Under the socket of a prosthetic leg a metal adapter shows, with screw ends and corners that collect mud and catch trousers. Please cover it; 200 a year, one with each socket.

Datum: the socket's lower rim, counting down. The rim is a flat ring from 30.25 to 32 mm radius, printed in skin-coloured PA12. The adapter's plate lies just above it, inside. From the plate a round boss of 20 mm radius comes down through the middle. Below, the top of the steel clamp head lies at 13 mm, 16.7 mm in radius; when the leg is aligned it tilts by up to 7° about a point 13 mm above the rim. The cover must not touch it. It carries no load except knocks, and need not come off.

Nothing loads this piece, but it must match the socket's colour and rim. It is therefore sintered in the same PA12 as its socket and dyed with it, and needs no tool.

It is a shallow curved dish, open in the middle. The upper edge has the rim's radius of 32 mm and is 1.9 mm wide, enough to cover the whole ring for glue. From there it draws in to an opening of 20.3 mm radius, 0.3 mm clear of the boss.

The dish is 11 mm deep. That leaves 2 mm above the clamp head when the leg is straight. At 7° of tilt the head's rim comes up to the opening's edge and passes it by about 0.5 mm, so a dish 2 mm deeper would touch. The wall is about 1.7 mm thick, which takes knocks and still prints cleanly.

The part in CadQuery (millimetres):

```python
"""Socket cap. z points up, and the socket's lower rim lies on z = 180."""

import cadquery as cq

SOCKET_CAP_WALL = 1.6
SOCKET_CAP_ROWS = [(20.3, 169), (26.6, 173.8), (32, 180)]

(r0, z0), (r1, z1), (r2, z2) = SOCKET_CAP_ROWS
wall = SOCKET_CAP_WALL

result = (
    cq.Workplane("XZ")
    .moveTo(r0, z0)
    .threePointArc((r1, z1), (r2, z2))
    .lineTo(r2 - 1.2 * wall, z2)
    .threePointArc((r1 - 0.7 * wall, z1 + 0.8 * wall), (r0, z0 + 1.2 * wall))
    .close()
    .revolve(360, (0, 0, 0), (0, 1, 0))
)
```
